Under a pump's base run a belt and two pulleys, which need a guard that a fitter can take off to check the belt, 600 times over in a year's production. Measured from the centre line and the rear face of the front plate, the opening is 62 mm wide and 95.5 mm long, with an inside radius of 1.5 mm at its two rear corners, where the side covers bend, and the base has M2.5 threads at x ±14.5, 5 mm back, and at x ±8, 91.5 mm back. The base's underside is 1.5 mm above the pump's bottom edge, a pulley's end turns 2.5 mm above that edge, and nothing may stand out below it.

The guard carries no load; it only has to lie flush and stay clear of the pulley. A flat plate of 1.5 mm, while bare, fills the recess exactly and leaves 1 mm under the pulley's end. Powder adds about 0.07 mm on each face, so the plate as drawn stands some 0.14 mm below the pump's edge. Before it is made, its sheet must come down to 1.2 mm, which ends about 0.16 mm inside the edge when coated; change only the extrusion and the holes' depth, as SHEET also sets the outline.

It is laser-cut from 5052 sheet, countersunk and powder-coated. Flat work needs no bend or flange, because the base supports it at both ends.

The plate is 61.5 x 95.05 mm. That leaves about 0.2 mm all round for the coating and for errors in the parts that surround it. Corners have a 2 mm radius, to clear the bends of the covers beside them.

Four countersunk M2.5 screws hold it, two at each end, and finish level with the surface. The 4.8 mm cones are 0.95 mm deep, so a straight edge of about 0.5 mm remains under each head, or 0.25 mm in the 1.2 mm sheet.

The model, in CadQuery:

```python
"""Bottom cover.

y = 0 is the front plate's front face, 15 mm ahead of the rear face that the brief measures from;
z = 0 is the pump's bottom edge.
"""

import cadquery as cq

WIDTH = 65
DEPTH = 112
SHEET = 1.5
HALF = WIDTH / 2
FRAME_HALF = HALF - SHEET - 0.05  # the blocks that the side covers lie on
REAR_Y = DEPTH - SHEET  # inside of the rear wall, where the two side covers meet
BOTTOM_SCREWS = [(-14.5, 20), (14.5, 20), (-8, 106.5), (8, 106.5)]
PLATE_T = 15
CLEAR = {2: 2.2, 2.5: 2.9, 3: 3.4, 4: 4.5}
COUNTERSINK = 4.8

BASE_BACK = REAR_Y - 0.05
FRONT_Y = PLATE_T + 0.2
BACK_Y = BASE_BACK - 0.2

# Seen from below, with y reversed
UNDERSIDE = cq.Plane(origin=(0, 0, 0), xDir=(1, 0, 0), normal=(0, 0, -1))

cover = (
    cq.Workplane("XY")
    .center(0, (FRONT_Y + BACK_Y) / 2)
    .rect(2 * (FRAME_HALF - 0.2), BACK_Y - FRONT_Y)
    .extrude(SHEET)
    .edges("|Z")
    .fillet(2)
    .copyWorkplane(cq.Workplane(UNDERSIDE))
    .pushPoints([(x, -y) for x, y in BOTTOM_SCREWS])
    .cskHole(CLEAR[2.5], COUNTERSINK, 90)
)

result = cover
```
